An M12 stop screw ends each stroke of an air slide by running into an aluminium plate, and would soon dent it. Design the hard face that it lands on. The plate has a 5 mm hole, 4.5 mm deep, with a 0.3 mm chamfer at its mouth and its centre only 5 mm from the plate's edge.

The screw's face is flat, 10.4 mm across, with a 4.2 mm hole in the middle. A sprung 4 mm sensing pin comes out of that hole and must meet the same surface. A damper takes most of the energy; the screw then holds up to 392 N, about three million times a year. At full stroke the plate comes within 2 mm of the slide's body. Two per unit, so 600 a year.

The pad is a small mushroom: a 9 mm head, 1.5 mm thick, on a shank 5.02 mm in diameter and 4 mm long. It is turned from C45, hardened, then ground on the shank and the face, because hardening can distort both.

With the hole 5 mm from the edge, a 9 mm head just stays on the plate. At 1.5 mm thick it keeps 0.5 mm clear of the body at full stroke. The face is plain, so the sensing pin and the screw's ring face meet one surface. On that ring 392 N gives about 9 MPa.

The 0.02 mm oversize holds the pad by press fit, and the load only pushes it further home. The shank ends 0.5 mm above the bottom of the hole, so it doesn't keep the head from seating. A 0.2 mm fillet under the head eases the corner where hardened steel could crack. It is that small because the hole's chamfer is only 0.3 mm: a 0.5 mm fillet would ride on the chamfer's edge and hold the head about 0.05 mm off the plate.

The part in build123d (millimetres):

```python
"""Strike pad."""

from build123d import *

MOUTH = 0.3  # chamfer round the face and the shank's end
EDGE = 0.4  # broken edges
CORNER = 0.2  # fillet under the head; clears the hole's 0.3 chamfer, so that the head seats
PAD_D = 9
PAD_T = 1.5
PAD_SHANK_D = 5.02
PAD_SHANK_L = 4
ON, UNDER = (Align.CENTER, Align.CENTER, Align.MIN), (Align.CENTER, Align.CENTER, Align.MAX)


def break_edges(part, axis=Axis.Z, size=EDGE):
    faces = part.faces().sort_by(axis)
    chamfer(faces[0].outer_wire().edges() + faces[-1].outer_wire().edges(), size)


with BuildPart() as pad:
    Cylinder(PAD_D / 2, PAD_T, align=ON)
    Cylinder(PAD_SHANK_D / 2, PAD_SHANK_L, align=UNDER)
    fillet(pad.edges().filter_by(GeomType.CIRCLE).group_by(Axis.Z)[1].sort_by(SortBy.RADIUS)[0], CORNER)
    break_edges(pad, size=MOUTH)

result = pad.part
```
